- This upright carries two swinging arms of an air-driven prop, one above the other.
- Heights are from the floor; x and y are from the mast's axis.
- Foot: stands on a 25 mm wide rail whose top is at 25 mm.
- Pivots: two sleeves, 14.9 mm outside and 32 mm long, pass through along y at 372 and 447 mm. They must never shift.
- Valve plate: lies on the -x face. Two M4 screw tips stand 3.2 mm out of its back, at y -7, height 263 mm and y 7, height 319 mm.
- Cylinder brackets: joined to the +x face at heights of 55 to 91 mm.
- Top: closed by a plate, no higher than 500 mm.
- Load: up to 195 N m at the foot at each hard stop; 40,000 shots.
- Damp, misty air. 100 a year.

The foot decides the section. A 25 mm square tube with 2.5 mm walls has a section modulus of about 1,450 mm³, so 195 N m gives 134 MPa. With 1.5 mm walls it would be 194 MPa, right at a weld that must last 80,000 jolts, two to a shot. Mild steel S235 bears each jolt, but the weld as drawn misses its life: a fillet weld round a thin square tube is in fatigue class 36, which allows 36 x (2,000,000 / 80,000)^(1/3) = 105 MPa. At 134 MPa it is good for only about 39,000 jolts, and a stronger steel would not help. A 4 mm steel strap, 16 mm wide, must be welded all round over the joint on both the -x and the +x face, from 5 to 45 mm high, with the foot's weld ground flush under it. That brings the foot down to about 71 MPa. At the straps' upper ends the tube still sees 134 MPa, but class 50 there allows 146 MPa.

The tube also matches the rail's width and gives the valve plate a flat face. It is sawn square at 25 and 457 mm, which leaves 2.5 mm above the upper sleeve hole for the cap's weld.

Both 15 mm sleeve holes are drilled in a jig, because their 75 mm spacing must match the carrier's for the arms to stay parallel. They leave 0.1 mm for the sleeves. Two 5 mm holes in the -x wall only give the screw tips room.

The model, in CadQuery:

```python
"""Mast."""

import cadquery as cq

TUBE, INNER_R = 25, 0.5
STAND_WALL = 2.5  # the mast's foot and the rail under it take the jolt of both stops
MAST_TOP = 457
PIVOT_Z, PIVOT_GAP = 372, 75
SLEEVE_HOLE = 15
VALVE_Z = 291
VALVE_HOLES, SCREW_ROOM = ((-7, -28), (7, 28)), 5


def square_bar(size, radius):
    return (
        cq.Workplane("XY", origin=(0, 0, TUBE))
        .rect(size, size)
        .extrude(MAST_TOP - TUBE)
        .edges("|Z")
        .fillet(radius)
    )


result = (
    square_bar(TUBE, STAND_WALL + INNER_R)
    .cut(square_bar(TUBE - 2 * STAND_WALL, INNER_R))
    .copyWorkplane(cq.Workplane("XZ"))
    .pushPoints([(0, PIVOT_Z), (0, PIVOT_Z + PIVOT_GAP)])
    .circle(SLEEVE_HOLE / 2)
    .cutBlind(TUBE, both=True)
    # room for the tips of the valve's screws
    .copyWorkplane(cq.Workplane("YZ"))
    .pushPoints([(y, VALVE_Z + z) for y, z in VALVE_HOLES])
    .circle(SCREW_ROOM / 2)
    .cutBlind(-TUBE)
)
```
